This lid closes an electrical cabinet and carries a conveyor. From the cabinet's middle, x runs toward the back wall, y lengthwise and z up.

- The top surface is at z 271.7. The cabinet is 525 deep, with 1525.5 between its end plates.
- The back wall ends 25 below the top surface.
- Two conveyor cradles are welded on at y -567.5 and 592.5. Each is 130 long and reaches from x -155.3 to 260.3. One may bring 700 N, half at each end of its width.
- On the open door side, frames are screwed to M5 press nuts (6.4 holes) at z 234, y 0, ±650.6 and ±740.6.
- Equipment up to z 220 goes in through that side.
- Dust and drips must not enter from above.
- 40 a year, indoors.

Drips from above rule out a seam in the top surface, so the lid is one sheet folded down at both long edges. It is 2.28 mm DC01, welded in and powder coated.

At the back it folds down 25 and meets the wall edge to edge, away from the corner. On the door side the lip is 50 deep. It ends at z 221.7, just above the equipment, and carries the five press nuts.

That lip is also the weak side under the cradles. One end of a cradle stands almost on the back wall; the other is 107 from the lip. Of its 350 N the lip takes 279 N. The cradle further from its end of the cabinet is the worse one: 195 in, it gives 47 N m. Counted alone, the lip has 2.28 x 50² / 6 = 950 mm³, so the stress is 50 MPa. The door frames screwed to it relieve it further.

CAD program (FreeCAD, mm):

```python
"""Cabinet top."""

import FreeCAD as App
import Part
from FreeCAD import Vector

X = Vector(1, 0, 0)
SIDES = (-1, 1)
CORNERS = [(sx, sy) for sy in SIDES for sx in SIDES]
CLINCH_D = 6.4
TUBE = 101.6
SILL = 120
SILL_TOP = SILL + TUBE
DOOR_GAP = 1.7
CABINET_X, CABINET_Y, CABINET_TOP = (-675, -150), (-740, 795), 765
CABINET_T, CABINET_END_T, CABINET_LIP, CABINET_FOLD = 2.28, 4.76, 50, 25
CABINET_SIZE = (CABINET_X[1] - CABINET_X[0], CABINET_Y[1] - CABINET_Y[0] - 2 * CABINET_END_T, CABINET_TOP - SILL_TOP)
CABINET_HINGE = (622, 180)
STILE_HOLE = (45, 234)
STILE_W = (CABINET_Y[1] - CABINET_Y[0]) / 2 - CABINET_HINGE[0] - DOOR_GAP
STILE_Y = (CABINET_Y[1] - CABINET_Y[0] - STILE_W) / 2
STILE_FIXINGS = [(s * STILE_Y + y, z) for s in SIDES for y, z in [(j * STILE_HOLE[0], k * STILE_HOLE[1]) for j, k in CORNERS]]
MULLION_FIXINGS = [(0, s * STILE_HOLE[1]) for s in SIDES]
BEND_R = 2.5


def bend_edges(shape, x, z):
    """The two long edges at x either side of the middle, at height z."""
    return [
        e for e in shape.Edges
        if abs(abs(e.CenterOfMass.x) - x) < 0.01 and abs(e.CenterOfMass.z - z) < 0.01 and e.BoundBox.YLength > 1000
    ]


w, length, h = (s / 2 for s in CABINET_SIZE)
t = CABINET_T

# The section of bent sheet, outside face first
section = [
    (w, h - CABINET_FOLD), (w, h), (-w, h), (-w, h - CABINET_LIP),
    (-w + t, h - CABINET_LIP), (-w + t, h - t), (w - t, h - t), (w - t, h - CABINET_FOLD),
]
points = [Vector(x, -length, z) for x, z in section]
top = Part.Face(Part.makePolygon(points + points[:1])).extrude(Vector(0, 2 * length, 0))
top = top.makeFillet(BEND_R, bend_edges(top, w - t, h - t))
top = top.makeFillet(BEND_R + t, bend_edges(top, w, h))

# Clinch holes through the lip
holes = [
    Part.makeCylinder(CLINCH_D / 2, t + 2, Vector(-w - 1, y, z), X)
    for y, z in STILE_FIXINGS + MULLION_FIXINGS if z > 0
]
top = top.cut(holes)

result = top
Part.show(result)
```
